- Job: press a glass table top upward against a sponge strip, so that it cannot rattle in its metal rim. Eight a table, 400,000 a year.
- Datum: the underside of a ledge inside the rim; distances inward from the rim's wall.
- The ledge is 2 mm thick and reaches 3.5 mm in. On its inner edge stands a lip, 1.3 mm thick, with its top at 4.5 mm. The wall goes on for 4.8 mm below the ledge, and the part should not show under it.
- The glass's underside is at 16.5 mm, and its edge is 5.5 mm in from the wall.
- When someone leans on the rim, the sponge can give up to 2.2 mm more; the part must not come off.
- Wanted push: 10 to 20 N each.
- Fitted by hand from the inside, with the glass already in place. Outdoors, in sun and rain.

The part must be spring and hook at once, so it is a single strip profile moulded in UV-stable polypropylene, 1.6 mm thick and 24 mm wide. It parts in the middle of its width, and a straight pull frees every curve.

A C bend of 6.25 mm outer radius stands on the lip and touches the glass. Free, it reaches 17 mm, so it stays bent by 0.5 mm; I estimate 13 N, to be tested.

The hook drops 2 mm behind the lip. If the sponge gives all of its 2.2 mm, the spring follows for the first 0.5 and only 1.7 mm of slack is left, so the hook holds.

The glass pushes down inboard of the lip and tries to tip the part. A foot under the ledge bears on the rim's wall and stops that. It sits 2.3 mm below the ledge, which leaves room to lift the hook over the lip.

The part in CadQuery (millimetres):

```python
"""Retainer."""

import cadquery as cq

HEIGHT = 720
TOP_R = 450
DRAFT = 1  # of the mouldings
RIM_WALL = 1.5
BEAD, BEAD_T = 5, 2  # a ledge inside the wall, measured from the outside of the rim
LIP_W, LIP_H = 1.3, 2.5  # stands on the bead's edge
WALL_R = TOP_R - RIM_WALL
BEAD_R = TOP_R - BEAD
LIP_R = BEAD_R + LIP_W
LIP_TOP = BEAD_T + LIP_H  # above the bead's underside
GLASS_T = 5
CUSHION_TOP = 3
CUSHION_SQUEEZE = 0.8
GLASS_TOP = HEIGHT - RIM_WALL - CUSHION_TOP + CUSHION_SQUEEZE
GLASS_Z = GLASS_TOP - GLASS_T
LEG_D = 24
LEG_WALL = 1.5
BUMPER_GAP = 3  # between the glass and the leg's tube, which runs on under it
ARM_Z = GLASS_Z - BUMPER_GAP - LEG_D / 2
FLAT_T = 2 * LEG_WALL
BEAD_Z = ARM_Z - FLAT_T / 2  # the underside of the rim's ledge, above the floor
CLIP_PLAY = 0.3  # to the rim's wall and bead
HOOK = 2  # reaches so far down behind the lip
RETAINER_W, RETAINER_L, RETAINER_T = 24, 10, 1.6
RETAINER_PRELOAD = 0.5

# It hangs on the rim's lip by a hook, with its foot against the wall, and its C spring presses the glass up.
t, lip, back = RETAINER_T, LIP_R - WALL_R, BEAD_R - WALL_R - CLIP_PLAY
top, foot, toe = GLASS_Z - BEAD_Z + RETAINER_PRELOAD, -HOOK - CLIP_PLAY, -0.1
spring_r = (top - LIP_TOP) / 2

retainer = (
    cq.Workplane("XY")  # x from the rim's wall, y from the bead's underside
    .moveTo(-RETAINER_L, LIP_TOP)
    .lineTo(back - 1.5 * t, LIP_TOP)
    .tangentArcPoint((back - t, LIP_TOP - t / 2), relative=False)
    .lineTo(back - t, foot)
    .tangentArcPoint((back, foot - t), relative=False)
    .lineTo(toe, foot - t)
    .lineTo(toe, foot)
    .lineTo(back + t / 4, foot)
    .tangentArcPoint((back, foot + t / 4), relative=False)
    .lineTo(back, LIP_TOP)
    .lineTo(lip, LIP_TOP)
    .lineTo(lip, LIP_TOP - HOOK)
    .lineTo(lip + 0.5, LIP_TOP - HOOK)
    .lineTo(lip + t, LIP_TOP)
    .lineTo(lip + t, LIP_TOP + t / 2)
    .tangentArcPoint((lip + t / 2, LIP_TOP + t), relative=False)
    .lineTo(-RETAINER_L, LIP_TOP + t)
    .threePointArc((-RETAINER_L - spring_r + t, LIP_TOP + spring_r), (-RETAINER_L, top - t))
    .lineTo(2 * t - RETAINER_L, top - t)
    .lineTo(2 * t - RETAINER_L, top - t / 2)
    .tangentArcPoint((1.5 * t - RETAINER_L, top), relative=False)
    .lineTo(-RETAINER_L, top)
    .threePointArc((-RETAINER_L - spring_r, LIP_TOP + spring_r), (-RETAINER_L, LIP_TOP))
    .close()
    .extrude(RETAINER_W / 2, taper=DRAFT / 2)
    .mirror("XY", union=True)
)

result = retainer
```
